The upper front and rear panels of a robot's tower each need a carrier that ties their top edge to the frame and lines up the seams; one design must serve both ends, 80 a year. Measure from the tower's centre and from the underside of its top plate. The panel's inner face, leaning 7°, lies about 225 mm out at 20 mm down. The plate ends 187 mm out and has 5.5 mm holes for M4 screws at 70 mm to each side, 145 mm out. The rear panel is removable, by M4 screws from outside at 88 mm to each side, 20 mm down; the front panel shows none. Seams 1.5 mm wide separate the panel from the side shells, at 136 mm to each side at 20 mm down and 131 mm at 22 mm up, where a level seam meets the head. Loads are the panel's weight and a hand's push.

This carrier must follow a leaning, crowned skin and reach back under a plate. Powder-printed PA12 makes that shape in one piece at 80 a year.

A bar 22 mm high lies against the panel. Two lugs, 16 mm wide, reach back under the top plate, with M4 inserts for its screws; each is about 15 mm thick there, so 4 mm remains below the 11 mm hole. Two more seats face outward for the rear panel's screws. At the front they stay empty and the bar is bonded.

The ends lap behind the side shells and rise to the head seam as walls about 9 mm thick. Fins 1 mm thick stand in the 1.5 mm seams and set the gaps during bonding. They stop at half the skin's depth, 1.5 mm below the surface, so they show only as the floor of the seam.

CAD program (CadQuery, mm):

```python
"""Top rib. Two lugs reach under the top plate, and are screwed from above.

Drawn in its place at the front, which is toward -y: z = 0 is the floor, and the underside of the top plate lies at z = 1062.
"""

import math
import cadquery as cq

WALL = 3
BOND = 0.1
FRONT_CROWN = 3000  # radius of the front, seen from above
SILL_TOP, PANEL_SEAM, NECK = 385, 695, 1084  # heights of the level seams
TRUNK = [(256, 238, 300, 57, 1), (SILL_TOP, 240, 298, 57, 1), (540, 238, 286, 58, 2), (700, 231, 269, 60, 3), (890, 217, 247, 62, 4), (NECK + 16, 200, 221.5, 64, 5)]
FRONT_SEAM = [(185, SILL_TOP), (169, PANEL_SEAM), (131, NECK)]  # between front panels and flanks: x, z
UPPER_LEAN = 7
TOP_Z, TOP_SHEET, TOP_REACH = 1065, 3, (176, 196)
RIB_HIGH, RIB_SCREW, TOP_RIB_Z = 22, 70, 1042
LUG_SCREW_Y = 145
SEAM_LAP = 12
SEAM_FIN = 1
REAR_SCREWS = [(x, TOP_RIB_Z) for x in (-88, 88)]


def sin(degrees):
    return math.sin(math.radians(degrees))


def cos(degrees):
    return math.cos(math.radians(degrees))


def block(x, y, z):
    """A box between two values of x, y and z."""
    centre = tuple(sum(span) / 2 for span in (x, y, z))
    return cq.Workplane("XY", origin=centre).box(*(abs(b - a) for a, b in (x, y, z)))


def insert_hole(place):
    """Seat for an M4 x 8 heat-set insert, with room for the screw's tip."""
    return place.workplane(offset=0.5).circle(5 / 2).extrude(-11.5)


def plan(z, half_width, half_depth, radius, bulge, inset):
    """A level section of the tower: crowned front and rear, sides that bulge."""
    x, crown = half_width - inset - bulge, FRONT_CROWN - inset
    y = half_depth - inset - crown + math.sqrt(crown**2 - x**2)
    wire = (
        cq.Workplane("XY", origin=(0, 0, z))
        .moveTo(-x, -y)
        .threePointArc((0, inset - half_depth), (x, -y))
        .threePointArc((x + bulge, 0), (x, y))
        .threePointArc((0, half_depth - inset), (-x, y))
        .threePointArc((-x - bulge, 0), (-x, -y))
        .close()
        .val()
    )
    face = cq.Face.makeFromWires(wire)
    return face.fillet2D(radius - inset, face.Vertices()).outerWire()


def trunk(inset=0):
    """The trunk as one solid, or what lies so far inside it."""
    sections = [plan(z + (inset if k == 0 else 0), *row, inset) for k, (z, *row) in enumerate(TRUNK)]
    return cq.Workplane(obj=cq.Solid.makeLoft(sections))


def on_front(x, z):
    """The place where a line from inside leaves the front of the trunk, its z axis square to the skin."""
    body = trunk()
    line = cq.Edge.makeLine(cq.Vector(x, 0, z), cq.Vector(x, -320, z)).intersect(body.val())
    spot = min(line.Vertices(), key=lambda v: v.Y).Center()
    normal = body.faces("<Y").val().normalAt(spot)
    return cq.Plane(origin=spot, xDir=cq.Vector(0, 0, 1).cross(normal), normal=normal)


# faces the front and leans back: x to the right, y up the slope
UPPER_PLANE = cq.Plane(
    origin=(0, -TRUNK[3][2], TRUNK[3][0]),
    xDir=(1, 0, 0),
    normal=(0, -cos(UPPER_LEAN), sin(UPPER_LEAN)),
)

back, top = TOP_REACH[1], TOP_Z - TOP_SHEET
x, seam = FRONT_SEAM[2]
low, high = TOP_RIB_Z - RIB_HIGH / 2, TOP_RIB_Z + RIB_HIGH / 2
wing_top = NECK + SEAM_FIN / 2

# Fins in the seams place the panel.
start, middle, end = [(sx, (sz - TRUNK[3][0]) / cos(UPPER_LEAN)) for sx, sz in FRONT_SEAM]
half = SEAM_FIN / 2
fins = (
    cq.Workplane(UPPER_PLANE)
    .workplane(offset=-40)
    .moveTo(start[0] - half, start[1])
    .threePointArc((middle[0] - half, middle[1]), (end[0] - half, end[1]))
    .lineTo(end[0] + half, end[1])
    .threePointArc((middle[0] + half, middle[1]), (start[0] + half, start[1]))
    .close()
    .extrude(50)
    .intersect(block((-200, 200), (-320, -back), (low + 2, high - 2)))
    .union(block((x - 14, x - 3), (-320, -back), (seam - half, seam + half)))
    .mirror("YZ", union=True)
    .intersect(trunk(WALL / 2))
    .cut(trunk(2 * WALL))
)

# The wings lap behind the flanks.
hollow = (
    block((x - 30, 200), (-320, 1 - back), (low - 1, wing_top + 1))
    .mirror("YZ", union=True)
    .intersect(trunk(4 * WALL))
)
bar = (
    block((-x - SEAM_LAP, x + SEAM_LAP), (-320, -back), (low, high))
    .union(block((x - 16, x + SEAM_LAP), (-320, -back), (low, wing_top)))
    .union(block((-x - SEAM_LAP, 16 - x), (-320, -back), (low, wing_top)))
    .intersect(trunk(WALL + BOND))
    .cut(hollow)
    .union(fins)
    .cut(block((15 - RIB_SCREW, RIB_SCREW - 15), (-back - 8, -back), (low, high)))
)

part = bar
for s in (-1, 1):
    lug = (
        cq.Workplane("YZ", origin=(s * RIB_SCREW - 8, 0, 0))
        .moveTo(-back - 12, TOP_RIB_Z - 9)
        .lineTo(-back - 12, top)
        .lineTo(8 - LUG_SCREW_Y, top)
        .tangentArcPoint((2, -2))
        .lineTo(10 - LUG_SCREW_Y, top - 13)
        .close()
        .extrude(16)
    )
    part = part.union(lug)

for s in (-1, 1):
    part = part.cut(insert_hole(cq.Workplane("XY", origin=(s * RIB_SCREW, -LUG_SCREW_Y, top))))
for screw in REAR_SCREWS:
    part = part.cut(insert_hole(cq.Workplane(on_front(*screw)).workplane(offset=-WALL - BOND - 0.05)))

result = part
```
